300 times a year a welding robot's turret is fitted with a 15 kg spool of filler wire, 300 mm across and 103 mm wide, and this part carries it. From the middle of an upright pad on the turret, with four M8 threads at 60 by 30 mm, the spool's axis lies 180 mm back and 118 mm up; its hub has a 50 mm foot with an M12 thread, and the spool's mid-width is 61.5 mm out from that foot. Wire leaves straight up from a winding radius of 120 mm on the rear side into an M12 conduit fitting, which the part must hold clear above the spool; spool and hub weigh 16 kg and can be jerked sideways at 16 m/s² when the turret hits its stop.

A spool on one side and a fitting above it call for a flat plate with a single fold. S235 sheet, 6 thick, is laser cut and bent once.

The plate lies on the pad and runs back and up to the hub, which a screw holds through a 13.5 hole. The neck by the pad is about 100 wide. The jerk bends it with 16 × 16 × 0.2 = 51 N m, and the spool's overhang adds 10. On 100 × 6² / 6 = 600 mm³ that makes about 100 MPa, under half the yield.

From the hub the plate climbs on, 80 wide at the top, and folds outward with a 6 mm inside radius to a tab. The tab's 12.5 hole stands on the vertical tangent of the winding, 120 behind the spool's axis and at its mid-width, so the wire enters without a bend. The tab clears the spool by more than 100.

The part in CadQuery (millimetres):

```python
"""Spool bracket.

x is forward, y outward from the pad to the spool, z up. The origin is on the turret's turning axis, level with the underside of the robot's base; the middle of the pad is at (-20, 180, 212).
"""

import math
import cadquery as cq

CLEAR = {3: 3.4, 4: 4.5, 5: 5.5, 6: 6.6, 8: 9, 10: 11, 12: 13.5, 16: 18}


def corners(a, b, at):
    return [(at[0] + i * a / 2, at[1] + j * b / 2) for i, j in ((1, 1), (-1, 1), (-1, -1), (1, -1))]


SPOOL_PAD_AT, SPOOL_PAD_Y = (-20, 212), 180
SPOOL_SCREWS = corners(60, 30, SPOOL_PAD_AT)
SPOOL_AT = (-200, 330)
SPOOL_BRACKET_T = 6
SPOOL_FLANGE_Z = (4, 10)
SPOOL_W = 103
WINDING_R = 120
SPOOL_Y = SPOOL_PAD_Y + SPOOL_BRACKET_T
LINER_AT = (SPOOL_AT[0] - WINDING_R, SPOOL_Y + SPOOL_FLANGE_Z[1] + SPOOL_W / 2)
LINER_Z = 575

LINER_TAB, LINER_TAB_X, LINER_HOLE = (80, 80), LINER_AT[0], 12.5
SPOOL_BRACKET = [(LINER_TAB_X - LINER_TAB[0] / 2, LINER_Z - SPOOL_BRACKET_T), (LINER_TAB_X - LINER_TAB[0] / 2, 500), (-240, 290), (-70, 184), (24, 184), (24, 240), (-150, 370),
                 (LINER_TAB_X + LINER_TAB[0] / 2, 500), (LINER_TAB_X + LINER_TAB[0] / 2, LINER_Z - SPOOL_BRACKET_T)]

t = SPOOL_BRACKET_T
side = (
    cq.Workplane("XZ", origin=(0, SPOOL_PAD_Y, 0))
    .polyline(SPOOL_BRACKET).close()
    .extrude(-t)
    .edges("|Y and (not >Z)").fillet(10)
    .pushPoints(SPOOL_SCREWS).hole(CLEAR[8])
    .pushPoints([SPOOL_AT]).hole(CLEAR[12])
)

# the bend and the liner's tab, drawn from the centre of the bend
c = math.sqrt(0.5)
tab = (
    cq.Workplane("YZ", origin=(LINER_TAB_X, SPOOL_Y + t, LINER_Z - t))
    .moveTo(-2 * t, 0)
    .threePointArc((-2 * t * c, 2 * t * c), (0, 2 * t))
    .lineTo(LINER_TAB[1], 2 * t)
    .lineTo(LINER_TAB[1], t)
    .lineTo(0, t)
    .threePointArc((-t * c, t * c), (-t, 0))
    .close()
    .extrude(LINER_TAB[0] / 2, both=True)
    .faces(">Z").workplane(origin=(*LINER_AT, LINER_Z + t))
    .hole(LINER_HOLE)
)

result = side.union(tab)
```
